A compression spring pushes a paper-holding foot down through a vertical rod. Your part is the fixed abutment at the spring's upper end.

Datum: the rod's axis, at the tops of two hexagonal pillars.
- The pillars are 10 across flats, stand at x = ±22, and have M6 threads in their tops.
- From below, the spring bears through a plastic guide with a flange of 26 mm outside and 10.2 mm inside.
- The rod is 9.9 mm thick, has its own guides and slides up and down through your part by up to 55 mm at every hole drilled.
- The spring force goes from 92 N to 202 N, up to 60 times a minute for years.

Nothing limits the space above. Indoor use, dry, with some paper dust. We need 120 a year.

It works as a short bridge: 202 N in the middle of a 44 mm span. The weakest section is across the rod's hole, where 26 - 11 = 15 mm of width is left. At 6 mm thick the stress there is about 25 MPa. That is low for S235 steel even though the load repeats at every hole.

A flat plate, laser-cut, needs no further machining. It is 64 x 26 mm with 5 mm corners. The width equals the guide's flange, so the spring is supported all round. The length leaves 10 mm beyond each pillar's axis.

The rod's hole is 11 mm, which keeps about 0.5 mm clear all round. The rod is guided elsewhere, and rubbing here would only wear it. Two 6.6 mm holes take the M6 screws into the pillars, with enough play to let the plate settle around the rod.

CAD program (CadQuery, mm):

```python
"""Spring seat."""

import cadquery as cq


def row(count, step):
    return [(k - (count - 1) / 2) * step for k in range(count)]


clearance = {3: 3.4, 4: 4.5, 5: 5.5, 6: 6.6, 8: 9, 10: 11}
collar_plate_t = 6
rod_d = 10
pillar_xs = row(2, 44)
presser_spring_d = 26

seat = (
    cq.Workplane("XY")
    .rect(2 * pillar_xs[1] + 20, presser_spring_d)
    .extrude(collar_plate_t)
    .edges("|Z")
    .fillet(5)
    .cut(cq.Workplane("XY").circle((rod_d + 1) / 2).extrude(collar_plate_t))
    .cut(
        cq.Workplane("XY")
        .pushPoints([(x, 0) for x in pillar_xs])
        .circle(clearance[6] / 2)
        .extrude(collar_plate_t)
    )
)

result = seat
```
